Belt tension in a telescope mount is set by M5 x 20 thread-forming screws, and this small part is what each screw pulls on. It is enclosed in a round pad, 17.5 mm across, of a plastic arm 13 mm thick (two in ten sit in a motor's plate instead, shut in by the motor); the screw enters level with the pad's middle, from one side. Arms swing up to 14° while the screw keeps its direction, so the part has to follow the screw, yet its hole must still face the opening before the screw is in. The pull reaches 140 N, and 500 pieces are used a year.

A round nut can swivel in its pocket as the arm swings, so I start from an upright cylinder, 11 mm across and 10 mm high. With 0.2 mm of play all round, that leaves 3 mm of pad beside it and 1.3 mm of arm above and below.

A fully round nut could turn its hole out of sight. One side is therefore cut flat, 4 mm from the centre. The flat lies near a matching wall, which allows a little swivel and no more.

The 4 mm hole runs 9.5 mm through the piece, and the screw's full thread fills at least about 7 mm of it. At 140 N the thread is sheared by 140 / (π x 5 x 7) = 1.3 MPa, so PETG will do. It is printed solid and standing, with the screw along the layers.

The part in CadQuery (millimetres):

```python
"""Adjuster. A round nut whose flat tail keeps its hole toward the screw, which comes from +x."""

import cadquery as cq

M5_PILOT = 4  # thread-forming screws for plastic
ADJUSTER_D = 11
ADJUSTER_TAIL = 4
ADJUSTER_H = 10

tail_cut = (
    cq.Workplane("YZ", origin=(-ADJUSTER_TAIL, 0, 0))
    .rect(2 * ADJUSTER_D, 2 * ADJUSTER_H)
    .extrude(-ADJUSTER_D)
)
screw_hole = cq.Workplane("YZ").circle(M5_PILOT / 2).extrude(ADJUSTER_D, both=True)

adjuster = (
    cq.Workplane("XY")
    .circle(ADJUSTER_D / 2)
    .extrude(ADJUSTER_H / 2, both=True)
    .cut(tail_cut)
    .cut(screw_hole)
)

result = adjuster
```
